Under a short food conveyor the returning belt drops to a drive roller. Just before that, a small roller must hold the belt up, so that the rest of the return run stays level.

- Belt: polyurethane, 220 mm wide and 1.5 mm thick, at 5 m/min. Its carrying side touches this roller.
- It bends by about 21° over the roller, with up to 200 N of pull.
- A fixed stainless axle, 12 mm across, runs between two side plates whose inner faces are 232 mm apart.
- The axle's centre is 16 mm below the belt's lower face.
- Flour and wash water reach it; no grease is allowed near the food side.
- Forty machines a year, one in each.

At 200 N and 21°, the belt presses with 2 x 200 x sin 10.5° = 73 N. Over the bore that is 73 / (12 x 231) = 0.03 MPa, and at 50 rpm the bore slides at only 0.03 m/s. Bearings would be wasted. A plain acetal roller runs dry on the stainless axle, and water doesn't rust it.

The axle's height fixes the diameter at 32 mm. The length is 231 mm, which leaves 0.5 mm at each side plate and 5.5 mm beyond each edge of the belt. The bore is 12.2 mm, free on the axle.

It is turned from bar. The bore is 19 diameters long, so it is drilled from both ends to limit the drill's wander. Small chamfers break the ends.

CAD program (CadQuery, mm):

```python
"""Snub roller."""

import cadquery as cq

FRAME_IN = 116
SNUB_D = 32

# a sleeve with a lead-in chamfer at both ends
result = (
    cq.Workplane("XY")
    .cylinder(2 * (FRAME_IN - 0.5), SNUB_D / 2)
    .edges("%CIRCLE")
    .chamfer(0.5)
    .faces(">Z")
    .workplane(origin=(0, 0, 0))
    .hole(12.2)
)
```
